- Large pulley of the belt stage that rolls a robot's forearm. It is bolted to the hollow input of a gearbox.
- Datum: the input's end face, with z away from the gearbox.
- Input: end 54 mm across, standing 7 mm out of the gearbox's case, six M4 threads on a 45 circle, bore 36. A 34 mm cable tube passes through.
- Belt: round-tooth, 5 mm pitch, 9 mm wide, its middle at z = 17. The motor's pulley has 30 teeth and flanges. The reduction is 1.6.
- Posts stand round the belt; the nearest leaves a radius of 41 mm free. A fixed plate lies at z = 33.
- Up to 9 N m and 4,060 rpm, reversing.
- Dry, enclosed.
- 300 a year.

A reduction of 1.6 from 30 teeth gives 48. With the belt on, that is 39.4 mm in radius, just inside the posts. The belt's pull is only 9 / 0.038 = 240 N, so 6061 aluminium carries it and keeps the inertia low. The blank is turned from bar, and the holes and the 48 round-bottomed grooves are milled. Plain slots would meet the rim in sharp edges, which would cut the belt's teeth at their filleted roots, so both edges of every groove have a radius of 0.4 mm.

The toothed rim is 11 mm wide for the 9 mm belt and has no flanges, since the motor's pulley already guides the belt. A 60 mm hub carries the rim out to the belt's plane.

A recess 54 mm across and 2 mm deep centres the pulley on the input. The screws clamp an 8 mm web. Their heads lie inside a 55 mm bore under the rim, clear of everything that stands still. The 36 mm hole matches the input and clears the cable tube by 1 mm all round.

The model, in CadQuery:

```python
"""J4 pulley."""

import math
import cadquery as cq

CLEARANCE = {3: 3.4, 4: 4.5, 5: 5.5, 6: 6.6, 8: 9, 10: 11, 12: 13.5}
# input shaft
J4_INPUT_BORE = 36
J4_INPUT_END_D = 54
J4_INPUT_END_Z = 39.5
J4_INPUT_PCD = 45
J4_INPUT_M = 4
END_PILOT = 2
J4_SEAT = 150
BELT_PITCH = 5
BIG_TEETH = 48
BELT_X = -93.5
BELT_LAND = 0.57
GROOVE_W = 3
GROOVE_DEPTH = 2.2
GROOVE_EDGE = 0.4  # radius where a groove meets the rim, to spare the roots of the belt's teeth
PULLEY_W = 11
PULLEY_HUB = 60
PULLEY_WEB = 8
PULLEY_RECESS = 55

PULLEY_AT = -J4_SEAT + J4_INPUT_END_Z  # on the input's end, looking away from the gearbox
PULLEY_MID = BELT_X - PULLEY_AT


def pitch_radius(teeth):
    return teeth * BELT_PITCH / (2 * math.pi)


def belt_grooves(teeth):
    """A groove lies on +x."""
    floor = pitch_radius(teeth) - BELT_LAND - GROOVE_DEPTH
    return (
        cq.Workplane("XY", origin=(0, 0, PULLEY_MID))
        .polarArray(floor + GROOVE_W, 0, 360, teeth)
        .slot2D(2 * GROOVE_W, GROOVE_W)
        .extrude(PULLEY_W / 2, both=True)
    )


def pulley_profile():
    rim, low, high, pilot = pitch_radius(BIG_TEETH) - BELT_LAND, PULLEY_MID - PULLEY_W / 2, PULLEY_MID + PULLEY_W / 2, J4_INPUT_END_D / 2
    outside = [(PULLEY_HUB / 2, -END_PILOT), (PULLEY_HUB / 2, low), (rim, low), (rim, high)]
    bore = [
        (pilot + 0.5, -END_PILOT),
        (pilot, 0.5 - END_PILOT),
        (pilot, 0),
        (J4_INPUT_BORE / 2, 0),
        (J4_INPUT_BORE / 2, PULLEY_WEB),
        (PULLEY_RECESS / 2, PULLEY_WEB),
        (PULLEY_RECESS / 2, high),
    ]
    return outside + bore[::-1]


holes = (
    cq.Workplane("XY")
    .polarArray(J4_INPUT_PCD / 2, 0, 360, 6)
    .circle(CLEARANCE[J4_INPUT_M] / 2)
    .extrude(PULLEY_WEB)
)

rim = pitch_radius(BIG_TEETH) - BELT_LAND
pulley = (
    cq.Workplane("XZ")
    .polyline(pulley_profile())
    .close()
    .revolve(360, (0, 0, 0), (0, 1, 0))
    .cut(holes)
    .cut(belt_grooves(BIG_TEETH))
    .edges("|Z")
    .filter(lambda e: math.hypot(e.Center().x, e.Center().y) > rim - 0.1)
    .fillet(GROOVE_EDGE)
)

result = pulley
```
